- Joins a drone's leg to its skid, and must come off for repair with a hand key.
- Skid: carbon tube, 13 mm outside, running straight through. Its axis is the datum.
- Leg: carbon tube, 18 mm outside, square to the skid, with the axes crossing. It ends 8.4 mm above the skid's axis.
- Both tubes must be held against sliding and turning, without holes in them.
- Rubber caps on the skid's ends touch the ground 10 mm below its axis; this piece must stay clear of flat ground.
- Load: 265 N upward from the skid in a hard landing, with the leg leaning 30 degrees.
- Wet grass, grit and rain; water must not stand in it.
- 60 a year, with no money for tooling.

Two tubes that cross and must be gripped without holes call for a split clamp. A 1.5 mm slit runs from the skid's axis up through the top, so one pair of M3 screws, 13 mm to each side of the leg's axis and 11.5 mm above the skid's, closes both bores. The nuts sit in hexagonal pockets, so one key is enough.

PA12 printed from powder needs no tool at 60 a year. I print it lying on its flank, so that the cheeks' bending runs along the layers and not across them.

The body is about 43 mm long on the skid and tapers toward the top, where 20.6 mm of leg is held. The leg's end stands on nylon: 265 x cos 30° = 230 N on the tube's end. The round belly reaches 7.5 mm below the skid's axis, which leaves 2.5 mm over flat ground with no load on the skid. A 5 mm opening in it lets water out.

The hard landing takes most of that gap. Each cap then takes 132 N, 91 mm from the body's end, and the skid (1 mm wall, I = 683 mm⁴, E about 60,000 N/mm²) bends 132 x 91³ / (3 x 60,000 x 683) = 0.8 mm. The rubber gives roughly 1 mm more, so 0.7 mm is left. If the body held the skid only at its two ends, the skid would bend another 132 x 91² x 21.4 / (60,000 x 683) = 0.6 mm, and the belly would still clear by 0.1 mm.

That is why the belly is only 1 mm thick. At the 2.75 mm that the cheeks have beside the skid, it would start 0.75 mm over the ground and strike it, about 1 mm short of clearing. The landing presses the skid up into the cheeks, so the belly has little to carry: it joins the cheeks and bends as the screws close them. Even 265 N downward would pull it with only 265 / (2 x 38 x 1) = 3.5 N/mm², against about 45 N/mm² for PA12.

The part in build123d (millimetres):

```python
"""Skid tee. x runs along the skid, z up the leg, -y outward."""

import math
from build123d import *

ARM_Z = 269  # floor to the arms' axes
M3_CLEAR = 3.4
M3_HEAD_ROOM = 6.5
NUT_TRAP = 5.7
PLATE_T = 2
PLATE_GAP = 30
LOWER_Z = ARM_Z - PLATE_GAP / 2 - PLATE_T  # underside of the lower plate
LEG_ANGLE = 30
LEG_D = 18
LEG_L = 264
LEG_START = 7
SKID_D = 13
FOOT_D = 20
SKID_Z = FOOT_D / 2
LEG_SPAN = (LOWER_Z - SKID_Z) / math.cos(math.radians(LEG_ANGLE))
SLIT = 1.5
TEE_H, TEE_TOP, TEE_BOTTOM, TEE_KNEE, TEE_T, TEE_BELLY, TEE_CHAMFER = 29, 27, 43, 6, 23, 15, 2.5  # the belly is thin, to clear the ground in a hard landing
TEE_WAIST = 18.5  # across the cheeks at the skid's axis
TEE_SCREWS, TEE_SCREW_Y, TEE_WINDOW = [(-13, 11.5), (13, 11.5)], 7.5, (5, 6)
UP = (Align.CENTER, Align.CENTER, Align.MIN)


def both_sides(half):
    """A closed outline from its +x half."""
    return [*half, *[(-x, y) for x, y in reversed(half)]]


with BuildPart() as tee:
    with BuildSketch(Plane.YZ):
        Circle(TEE_BELLY / 2)
        Polygon(*both_sides([(TEE_BELLY / 3, -TEE_BELLY / 3), (TEE_WAIST / 2, 0), (TEE_T / 2, TEE_H / 2), (TEE_T / 2, TEE_H)]), align=None)
    extrude(amount=TEE_BOTTOM / 2, both=True)
    with BuildPart(mode=Mode.INTERSECT) as flanks:
        with BuildSketch(Plane.XZ):
            Polygon(*both_sides([(TEE_BOTTOM / 2 - 1, -TEE_BELLY), (TEE_BOTTOM / 2 - 0.1, TEE_KNEE), (TEE_TOP / 2, TEE_H + 1)]), align=None)
        extrude(amount=TEE_T / 2 + 0.5, both=True)
        chamfer([e for e in flanks.edges() if e.center().Z > TEE_KNEE + 1 and abs(e.center().X) > 1 and abs(e.center().Y) > 1], TEE_CHAMFER + 1)
    with Locations(Plane.YZ):
        Hole(SKID_D / 2)
    with Locations((0, 0, LEG_SPAN - LEG_START - LEG_L)):
        Cylinder(LEG_D / 2, TEE_H, align=UP, mode=Mode.SUBTRACT)
    Box(TEE_BOTTOM, SLIT, TEE_H, align=UP, mode=Mode.SUBTRACT)
    with Locations((0, 0, -TEE_BELLY / 2 + 1.5)):  # drain
        Box(TEE_WINDOW[0], TEE_T, TEE_WINDOW[1], mode=Mode.SUBTRACT)
    with Locations(Plane.XZ), Locations(*TEE_SCREWS):
        Hole(M3_CLEAR / 2)
        with Locations((0, 0, TEE_SCREW_Y)):
            Cylinder(M3_HEAD_ROOM / 2, TEE_T, align=UP, mode=Mode.SUBTRACT)
    with BuildSketch(Plane.XZ.offset(-TEE_SCREW_Y)):
        with Locations(*TEE_SCREWS):
            RegularPolygon(NUT_TRAP / 2, 6, major_radius=False, rotation=90)
    extrude(amount=-TEE_T, mode=Mode.SUBTRACT)

result = tee.part
```
